An emergency stop box has to be mounted in two places on a palletizer, and I want one part for both.

The box is 70 x 70 mm. Its two fixing tabs lie in line, 102 mm overall and 3 mm thick, with a hole for an M6 x 10 button screw 43 mm either side of the box's centre. One place is the flat side of a frame post, 200 wide with a 5 mm wall. The other is a slim upright of 40 x 20 x 3 tube. There the tabs stand one above the other, and the box's centre line runs along one edge of the upright's 40 mm face, so half the box overhangs.

People hit the button with a fist, so allow 500 N anywhere on the box. The screws must not need a nut behind. 120 a year.

On the slim upright both screws sit right on the tube's edge, where no thread can be cut. The threads therefore have to be in the part itself.

An M6 x 10 screw through a 3 mm tab leaves 7 mm of thread, so an 8 mm plate takes it all and nothing sticks out behind. That matters on the frame post, where the plate lies flat on the wall.

The plate is 70 wide like the box and 110 long, which covers the 102 mm tabs. Two M6 holes at 43 mm either side of the middle are its only features. A 500 N blow on the box's free side bends it at the upright's edge by 500 x 35 = 17.5 N m; 110 x 8 mm less the two holes has 1,045 mm³, so 17 MPa.

It is sawn from S235 flat bar, drilled and tapped in a jig, and can be welded to either post.

CAD program (build123d, mm):

```python
"""Stop plate."""

from functools import cache
from build123d import *

UP = (0, 0, 1)
BOTH = (-1, 1)
STATION_SCREW = 43
STATION_PLATE = (70, 110, 8)


def level(points, z=0):
    return [(x, y, z) for x, y in points]


def boss(d, length, way, *starts, mode=Mode.ADD):
    with Locations(*[Plane(p, z_dir=way) for p in starts]):
        Cylinder(d / 2, length, align=(Align.CENTER, Align.CENTER, Align.MIN), mode=mode)


def holes(d, depth, way, *mouths):
    boss(d, depth, way, *mouths, mode=Mode.SUBTRACT)


def wide(w, middle=0):
    return middle - w / 2, middle + w / 2


def corners(xs, ys):
    return [(xs[0], ys[0]), (xs[1], ys[0]), (xs[1], ys[1]), (xs[0], ys[1])]


def outline(points, radius=0, plane=Plane.XY):
    """A sketch through these corners, rounded by radius."""
    area = sum(a[0] * b[1] - a[1] * b[0] for a, b in zip(points, [*points[1:], points[0]]))
    with BuildSketch(plane) as sketch:
        Polygon(*(points if area > 0 else points[::-1]), align=None)
        if radius:
            fillet(sketch.vertices(), radius)
    return sketch.sketch


def plate(points, t, *patterns, radius=0):
    """A cut plate on z = 0; each pattern is a diameter and its centres."""
    with BuildPart() as part:
        extrude(outline(points, radius), t)
        for d, centres in patterns:
            holes(d, t, UP, *level(centres))
    return part.part


@cache
def make_stop_plate():
    w, h, t = STATION_PLATE
    return plate(corners(wide(w), wide(h)), t, (6, [(0, s * STATION_SCREW) for s in BOTH]))


result = make_stop_plate()
```
